Three idlers run between the 12-tooth sun (module 0.6, 20°, shift +0.4) and the fixed 108-tooth ring of a servo gearbox, their centres 18 mm from the axis and 120° apart. Each turns at up to 1,350 rpm on a hardened 10 mm pin, with a 10 x 13 x 16 mm needle cage and a 24 x 1 mm thrust washer at each end, between cheeks 18.2 mm apart. At the 145 N m output peak each pin carries 2,690 N. The gearbox may have 8 arcmin of backlash in all. 9,000 are needed a year.

The tooth count follows from sun and ring: (108 - 12) / 2 = 48. A shift of -0.4 balances the sun's +0.4 and keeps the centres at 0.6 x 60 / 2 = 18 mm. The gear is hobbed from 16MnCr5 and case-hardened, because the needles run directly in its bore; a separate race would add play. The bore is ground to 13.018 mm, which leaves 0.008 mm for the needles. The flanks are then honed true to it, to hold the backlash.

The face is 17.2 mm wide. A recess in each end, 0.6 mm deep and 24.5 mm across, centres a washer, and gear and washers together measure 18 mm, so 0.2 mm of play is left. From bore to tooth root there are 6.9 mm of steel, and 1.2 mm round the recesses. Neighbouring gears, 29.5 mm over the tips, pass 1.7 mm apart.

The model, in FreeCAD:

```python
"""Planet gear."""

import FreeCAD as App
import Part
from FreeCAD import Vector
from math import acos, cos, degrees, hypot, pi, radians, sin, tan

SEAT = 0.01  # mean oversize of the pin, which is ground to m6
MODULE = 0.6
PRESSURE_ANGLE = 20
SHIFT = 0.4
PLANET_TEETH = 48
THINNING = 0.008
NEEDLE_PLAY = 0.008
PIN_D = 10
PLANET_FACE = 17.2
NEEDLE_D = 1.5
WASHER_SINK = 0.6
WASHER_SINK_D = 24.5
PLANET_D = MODULE * (PLANET_TEETH + 2 - 2 * SHIFT)
PLANET_BORE = PIN_D + SEAT + 2 * NEEDLE_D + NEEDLE_PLAY


def polar(radius, angle):
    return Vector(radius * cos(radians(angle)), radius * sin(radians(angle)), 0)


PLANET_OUTSIDE = [(PLANET_D, 0, 0.3), (PLANET_D, PLANET_FACE, 0.3)]
PLANET_INSIDE = [  # a recess in each face keeps a thrust washer on centre
    (WASHER_SINK_D, 0), (WASHER_SINK_D, WASHER_SINK), (PLANET_BORE, WASHER_SINK, 0.3),
    (PLANET_BORE, PLANET_FACE - WASHER_SINK, 0.3), (WASHER_SINK_D, PLANET_FACE - WASHER_SINK), (WASHER_SINK_D, PLANET_FACE)]


def chamfered(profile):
    """The profile's points with its chamfers worked in. At an end, a negative chamfer opens a bore's mouth."""
    points = []
    for k, (d, z, *rest) in enumerate(profile):
        if not rest:
            points.append((d, z))
            continue
        for j in (k - 1, k + 1):
            if 0 <= j < len(profile):
                dd, dz = profile[j][0] - d, profile[j][1] - z
                share = abs(rest[0]) / hypot(dd / 2, dz)
                points.append((d + dd * share, z + dz * share))
            else:
                points.append((d - 2 * rest[0], z))
    return points


def half_section(profile, closed_at=0):
    """The area between a turned profile and the diameter closed_at."""
    points = chamfered(profile)
    points += [(closed_at, z) for d, z in (points[-1], points[0]) if d != closed_at]
    corners = [Vector(d / 2, 0, z) for d, z in points]
    return Part.Face(Part.makePolygon(corners + corners[:1]))


def flank(teeth, shift, backlash, low, high):
    """(radius, half the tooth's angle) at four heights of an involute flank."""
    base = MODULE * teeth / 2 * cos(radians(PRESSURE_ANGLE))
    involute = lambda angle: tan(angle) - angle
    half = (pi / 2 + 2 * shift * tan(radians(PRESSURE_ANGLE)) - backlash / MODULE) / teeth + involute(radians(PRESSURE_ANGLE))
    low = max(low, base)
    return [(r, degrees(half - involute(acos(base / r)))) for r in (low + (high - low) * share for share in (0, 0.2, 0.55, 1))]


def spline(points):
    curve = Part.BSplineCurve()
    curve.interpolate(points)
    return curve.toShape()


def arc(radius, start, end):
    return Part.Arc(polar(radius, start), polar(radius, (start + end) / 2), polar(radius, end)).toShape()


def gear_outline(teeth, shift, backlash, low, high):
    """A toothed disc between the radii low and high, with a tooth on the angle 0."""
    points, step = flank(teeth, shift, backlash, low, high), 360 / teeth
    root, tip = points[0][1], points[-1][1]
    edges = []
    for centre in (k * step for k in range(teeth)):
        rising = [polar(r, centre - half) for r, half in points]
        falling = [polar(r, centre + half) for r, half in reversed(points)]
        if points[0][0] > low:
            edges.append(Part.makeLine(polar(low, centre - root), rising[0]))
        edges += [spline(rising), arc(high, centre - tip, centre + tip), spline(falling)]
        if points[0][0] > low:
            edges.append(Part.makeLine(falling[-1], polar(low, centre + root)))
        edges.append(arc(low, centre + root, centre + step - root))
    return Part.Face(Part.Wire(edges))


def wheel_outline(teeth, shift):
    # The flanks are honed after hardening
    pitch = MODULE * teeth / 2
    return gear_outline(teeth, shift, THINNING, pitch + MODULE * (shift - 1.25), pitch + MODULE * (shift + 1) + 0.05)


teeth = wheel_outline(PLANET_TEETH, -SHIFT)
planet = half_section(PLANET_OUTSIDE).revolve(Vector(0, 0, 0), Vector(0, 0, 1), 360)
planet = planet.cut(half_section(PLANET_INSIDE).revolve(Vector(0, 0, 0), Vector(0, 0, 1), 360))
# Half a pitch of turn puts the seam of the turned faces in a tooth gap
planet = planet.rotated(Vector(0, 0, 0), Vector(0, 0, 1), 180 / PLANET_TEETH)
planet = planet.common(teeth.extrude(Vector(0, 0, PLANET_FACE)))

result = planet
Part.show(result)
```
